The encoder on the back of a small motor needs a shell that joins its base to its rear lid and keeps dust inside. Distances run rearward from the base's rim, on which the shell lands.

- Base: the rim is 16.5 mm across. Behind it, a round wall 14.95 mm across reaches to 10.2 mm.
- Sensor board: 13.7 mm across, rear face at 10.5 mm.
- Lid: 14.8 mm across, 0.5 mm thick, front face at 15.1 mm; goes in from behind and is glued to this part.
- A pull on the ribbon cable reaches this part through the lid.
- A Hall sensor reads a magnet that turns inside the base, from 5.1 to 7.6 mm.
- Motor leads run alongside, outside a 19 mm circle.
- It is wiped with isopropanol, in air at 0 to 60 °C.
- Make 2,000 a year; there is no money to mould both this part and the base.

This is a plain tube with three bores, so it is turned from brass C360 and needs no mould. Brass cuts cleanly at a wall of 0.75 mm, and it does not draw the magnet's field away from the sensor. Chrome plating gives the outside a hard skin for wiping.

The front bore is 15 mm, a slip fit with 0.05 mm on the diameter over the base. About 10 mm of overlap is bonded, which closes the joint to dust and takes the ribbon's pull. This bore runs to 10.9 mm, 0.7 mm past the base's wall, so the tube lands on the rim and not on its inner shoulder.

Behind the board it narrows to 14.4 mm. At 15.1 mm it opens to 15 mm again, leaving a ledge that catches 0.2 mm of the lid's edge. The tube ends 0.2 mm past the lid. The outside is 16.5 mm, flush with the rim.

CAD program (build123d, mm):

```python
"""Encoder cover."""

from build123d import *

FINE_EDGE = 0.15
LOOSE = 0.2  # taken twice, as the front bore's room behind the board
HOUSING_L = 39.1
PLATE_T = 2.4
CAP_PROUD = 2
CAP_SUNK = 1.3
CAP_RECESS = 0.5
CAP_L = CAP_SUNK + CAP_PROUD
CAP_X = PLATE_T + HOUSING_L - CAP_SUNK
ENCODER_D = 16.5
COVER_L = 15.8
NECK_L = 1.5
RIM_T = 0.5
LID_D = 15
LID_SUNK = 0.2
BASE_WALL_L = 9.5
COVER_BORE = 14.4
LID_T = 0.5
BOARD_T = 1
BASE_X = CAP_X + CAP_L - CAP_RECESS
RIM_Z = CAP_RECESS + NECK_L
COVER_X = BASE_X + RIM_Z + RIM_T
COVER_SEAT_L = BASE_WALL_L + BOARD_T + 2 * LOOSE
LID_X = COVER_X + COVER_L - LID_SUNK - LID_T
LOW = (Align.CENTER, Align.CENTER, Align.MIN)
CUT = Mode.SUBTRACT


def round_step(d, z0, z1, mode=Mode.ADD):
    """A turned diameter, or a bore, from z0 to z1."""
    with Locations((0, 0, z0)):
        Cylinder(d / 2, z1 - z0, align=LOW, mode=mode)


def rims(builder, *places):
    """The circular edges at each (diameter, z)."""
    return [e for e in builder.edges().filter_by(GeomType.CIRCLE) for d, z in places
            if abs(2 * e.radius - d) < 1e-3 and (e.arc_center - Vector(0, 0, z)).length < 1e-3]


with BuildPart() as p:
    round_step(ENCODER_D, 0, COVER_L)
    Hole(COVER_BORE / 2)
    round_step(LID_D, 0, COVER_SEAT_L, CUT)
    round_step(LID_D, LID_X - COVER_X, COVER_L, CUT)
    chamfer(rims(p, (ENCODER_D, 0), (ENCODER_D, COVER_L), (LID_D, 0)), FINE_EDGE)

result = p.part
```
